A switch handle must rest firmly at both ends of its swing, held by a light spring that goes over centre. We need the piece that guides this spring.

The handle's shaft is the datum. An 8 mm pin circles it at 21 mm. A seat swivels 90 mm from it. The pin swings 57.5 degrees to each side of the line between shaft and seat, so pin and seat are 80.7 mm apart at the ends and 69 in the middle.

The spring is 11.5 outside and 7.9 inside, 84 long when free, with a rate of 5.2 N/mm. It ends on a flat 4 mm before the seat's centre. The seat has a 7 mm cross bore, in a body 15 across, for the guide to slide in. At both ends of the swing the spring should hold the handle with 2 N m. Greased, inside a sealed box, 3,000 a year.

The holding torque sets the spring's length. At the ends of the swing the force acts 19.8 mm from the shaft, so 2 N m needs about 101 N, or 19.4 mm of squeeze. The spring is then 64.6 long, and its shoulder belongs 80.7 - 4 - 64.6 = 12.1 mm from the pin, rounded to 12.

A flat rod does this without turning: mild steel S235, 3 mm thick, laser cut and zinc plated. The blade is 6 wide, so its diagonal is 6.7. That passes the 7 mm bore and the spring's 7.9.

The eye is 15 wide with a hole of 8.3 for the pin. In mid-swing the spring presses with about 160 N, only 8 MPa beside the hole.

The rod is 92 long from the pin. At the widest spacing it still reaches 11 mm past the seat's centre, beyond the seat's body, so it can't drop out.

The part in CadQuery (millimetres):

```python
"""Bias rod. It guides the light spring that holds the handle with 2 N m at both ends of its swing.
The origin is the centre of the pin's hole, not the shaft; x runs along the rod toward the seat."""

import math
import cadquery as cq

ROD_T = 3
BIAS_D = 8
BIAS_ROD_W, BIAS_EYE, BIAS_SHOULDER, BIAS_ROD_L = 6, 15, 12, 92

pin = BIAS_D
eye = BIAS_EYE
shoulder = BIAS_SHOULDER
wide = BIAS_ROD_W
long = BIAS_ROD_L

# The straight flanks run 1 mm past the eye's centre, then step down to its round end
flank = 1
step = math.sqrt((eye / 2) ** 2 - flank**2)

rod = (
    cq.Workplane("XY")
    .polyline([
        (-flank, -step),
        (-flank, -eye / 2),
        (shoulder, -eye / 2),
        (shoulder, -wide / 2),
        (long, -wide / 2),
        (long, wide / 2),
        (shoulder, wide / 2),
        (shoulder, eye / 2),
        (-flank, eye / 2),
        (-flank, step),
    ])
    .threePointArc((-eye / 2, 0), (-flank, -step))
    .close()
    .extrude(ROD_T / 2, both=True)
)

# Round the corners of the shoulder and the far end
rod = rod.edges("|Z").filter(lambda e: e.Center().x > shoulder - 1).fillet(0.5)

bore = cq.Workplane("XY").circle(pin / 2 + 0.15).extrude(ROD_T, both=True)
result = rod.cut(bore)
```
